- Hand-set closure on a cassette's right wall: shut, it stands before 13 film frames; open, it hides in the wall.
- Datum: its upright pivot axis at the wall's underside; x outward, y rearward.
- Eyes on the axis, 3.2 bore: the upper opens at z = 179.5, 5 deep; the lower opens downward in a pad at z = 3.5, countersunk, and ends at z = 11.6.
- Parking groove in the outer face (x = 6): 3.3 deep, 5 wide, centred at y = 31.
- It swings 313° round the front to a stop at 129° from x toward y. Half-round notches of radius 1.5, 0.5 deep in the pad, mark both ends.
- Frame rims: radius 148 about x = -137.25, y = 118.3, from z = 12.5 to 166.
- Table at z = 0; stacked cassette at z = 205.
- Frames push forward with 28 N; a gloved finger gives under 10 N.
- 1,000 yearly, washed, no grease.

One springy piece can be hinge, bar and detent at once, so I bend a C from 3 mm half-hard 301 wire, which fits eyes and notches.

The leg must park with its middle 31 behind the axis and 4.5 outboard, flush with the outer face. That sets the arms at 31.3. Shut, the leg then leaves a centred frame 1.5 mm of run.

The arms lie at z = 187 and z = 2, the lower one 0.5 above the table. The ends turn inward to z = 174.5 and 10.8, so the wire can be hooked in below and sprung into the upper eye. All bends share one radius, 4.5 to the wire's middle.

The shape is drawn as fitted. Bent free, the long leg gets a 4 degree camber, so the arms pinch the wall and click into the notches.

The rims wedge against the leg with 28 / 0.62, about 45 N. Spread over 185 mm that gives roughly 390 MPa, about half the wire's yield.

CAD program (FreeCAD, mm):

```python
"""Wire gate. A C of wire that turns about z; its arms pinch the wall, which draws the lower one into the notches."""

import math
import FreeCAD as App
import Part
from FreeCAD import Vector

WALL = 12
LEDGE = 179.5
STEP_Y = -85
PARK_W = 5
WIRE = 3
BEND_R = 4.5
GATE_Y = -118.5
GATE_TOP = 187
GATE_IN = 5
GATE_TIP = 10.8
PAD_Z = 3.5
GATE_LOW, PARKED_X = PAD_Z - WIRE / 2, (WALL - WIRE) / 2
ARM = math.hypot(PARKED_X, STEP_Y - PARK_W / 2 - GATE_Y)

points = [
    Vector(0, 0, LEDGE - GATE_IN),
    Vector(0, 0, GATE_TOP),
    Vector(ARM, 0, GATE_TOP),
    Vector(ARM, 0, GATE_LOW),
    Vector(0, 0, GATE_LOW),
    Vector(0, 0, GATE_TIP),
]

# straight runs, with an arc of BEND_R at each square corner
edges = []
start = points[0]
for before, corner, after in zip(points, points[1:], points[2:]):
    u = (before - corner).normalize()
    v = (after - corner).normalize()
    bend_start = corner + u * BEND_R
    bend_mid = corner + (u + v) * (BEND_R * (1 - math.sqrt(0.5)))
    bend_end = corner + v * BEND_R
    edges.append(Part.LineSegment(start, bend_start).toShape())
    edges.append(Part.Arc(bend_start, bend_mid, bend_end).toShape())
    start = bend_end
edges.append(Part.LineSegment(start, points[-1]).toShape())
path = Part.Wire(edges)

profile = Part.Wire(Part.makeCircle(WIRE / 2, points[0]))
gate = path.makePipeShell([profile], True, False)

result = gate
Part.show(result)
```
